We need the front flange of a milling motor: the machine clamps it, and the spindle runs in it. Measure x from its front face.

The clamp grips 43 mm diameter over 24 mm. Inside, from x 4, sit two bearings 32 mm across and 9 wide with a 5 mm spacer, then a 1 mm washer and a DIN 472 circlip (groove 33.7 x 1.3). Ahead of them is a felt ring, 27 x 2 mm, at x 1.5. The spindle's shoulder is 18.8 mm. A 27 mm lock disc turns at x 31 to 39; a 6.5 mm pin at x 35, 230°, blocks it from outside against 12 N m, and its return spring, 8.2 mm across, needs a seat.

A 54 mm fan starts at x 44.5 and blows outward. The plastic housing begins at x 49, with a 60 mm register and screws at radius 33, at 30, 150 and 270°.

Cutting force is 150 N sideways at x −19. The bearings warm by 50 K. 20,000 a year.

Repeated clamping and a warm bearing seat decide the material. Over 50 K, a 32 mm seat in aluminium opens 0.018 mm more than the bearing grows; in stainless 304 it is 0.008 mm. I accept the weight.

Legs and tube are investment cast, the fits turned, and collar and bearing seat ground in one holding so that they run true. The wall between them is 5.5 mm. Behind the collar the tube steps up to 46 mm, which gives the clamp a stop.

All bores open toward the rear, so felt, bearings and circlip go in from one side. The nose hole is 19.6 mm and clears the spindle by 0.4 mm all round.

Only three legs, narrowing from 13 to 6.8 mm, reach the housing, and the fan's air leaves between them. Their toes run 2 mm into the register. The lock pin gets a flat pad that seats its spring and lengthens its hole to 7.2 mm, because 12 N m puts nearly 1 kN on the pin.

The model, in CadQuery:

```python
"""Flange."""

from math import cos, radians, sin
import cadquery as cq

COLLAR_D, COLLAR_L, TUBE_D, NOSE_HOLE = 43, 24, 46, 19.6
FRONT_BEARING = (15, 20.4, 32, 9)
FELT_X = 1.5
FELT_D = 27
BEARING_X = 4
WASHER_T = 1
SPACER_L = 5
SEAT_D = FRONT_BEARING[2]
PAIR_END = BEARING_X + 2 * FRONT_BEARING[3] + SPACER_L
CLIP_X, CLIP_D, CLIP_W = PAIR_END + WASHER_T, 33.7, 1.3  # DIN 472 groove
SEAT_END, CHAMBER_D = 30.5, 34
ARM_X, TUBE_END, LEG_W, LEG_R, REGISTER_R, TOE = 40, 43.5, 6.8, 28, 30, 2
ARM_W, GUSSET_X = 13, 36
LOCK_X = 35
LOCK_ANGLE = 230
PIN_D = 6.5
PAD_R = 24.2
PAD_W = 11
BODY_R = 33.5
JOINT = 49
LOBES = (30, 150, 270)
SCREW_R = 33
SCREW_HOLE = 3.8


def turned(*points):
    """The solid of revolution about X with this outline of (x, radius)."""
    return cq.Workplane("XY").polyline(points).close().revolve(360, (0, 0, 0), (1, 0, 0))


def ring(x, length, d, bore=0):
    return turned((x, bore / 2), (x + length, bore / 2), (x + length, d / 2), (x, d / 2))


def across(x):
    """Workplane square to the spindle, in (y, z)."""
    return cq.Workplane("YZ", origin=(x, 0, 0))


def outward(angle):
    return cq.Vector(0, cos(radians(angle)), sin(radians(angle)))


def radial(angle, x=0, height=0):
    origin = cq.Vector(x, 0, 0) + outward(angle) * height
    return cq.Workplane(cq.Plane(origin, cq.Vector(1, 0, 0), outward(angle)))


def arm(angle):
    return (
        cq.Workplane("XY")
        .box(JOINT - GUSSET_X, SCREW_R, ARM_W, centered=(False, False, True))
        .translate((GUSSET_X, 0, 0))
        .rotate((0, 0, 0), (1, 0, 0), angle)
    )


def flange_body():
    """Collar, tube, three legs and the lock's pad."""
    fan_room = ring(TUBE_END, 20, 2 * LEG_R).faces("<X").edges().fillet(0.8)
    arms = arm(LOBES[0]).union(arm(LOBES[1])).union(arm(LOBES[2]))
    legs = (
        across(ARM_X)
        .polarArray(SCREW_R - 7, LOBES[0], 360, 3)
        .slot2D(14 + LEG_W, LEG_W)
        .extrude(JOINT + TOE - ARM_X)
    )
    pad = (
        radial(LOCK_ANGLE, 0, PAD_R)
        .moveTo(TUBE_END, -PAD_W / 2)
        .lineTo(LOCK_X, -PAD_W / 2)
        .threePointArc((LOCK_X - PAD_W / 2, 0), (LOCK_X, PAD_W / 2))
        .lineTo(TUBE_END, PAD_W / 2)
        .close()
        .extrude(-3)
    )
    return (
        turned((GUSSET_X, 0), (GUSSET_X, TUBE_D / 2), (ARM_X, LEG_R - 0.5), (ARM_X, REGISTER_R), (JOINT - 1, REGISTER_R), (JOINT - 1, 0))
        .intersect(arms)
        .union(legs)
        .cut(fan_room)
        .cut(ring(JOINT, 10, 90, 2 * REGISTER_R))
        .union(ring(0, COLLAR_L, COLLAR_D))
        .union(ring(COLLAR_L, TUBE_END - COLLAR_L, TUBE_D))
        .union(pad)
    )


flange = flange_body()
for x, d in (0, NOSE_HOLE), (FELT_X, FELT_D), (BEARING_X, SEAT_D), (SEAT_END, CHAMBER_D):
    flange = flange.cut(ring(x, TUBE_END, d))
flange = flange.cut(ring(CLIP_X, CLIP_W, CLIP_D))
flange = flange.faces("<X").edges(cq.selectors.RadiusNthSelector(-1)).chamfer(0.4)
flange = flange.cut(radial(LOCK_ANGLE, LOCK_X).circle(PIN_D / 2).extrude(BODY_R))
flange = flange.cut(
    across(ARM_X)
    .polarArray(SCREW_R, LOBES[0], 360, 3)
    .circle(SCREW_HOLE / 2)
    .extrude(JOINT - ARM_X)
)

result = flange
```
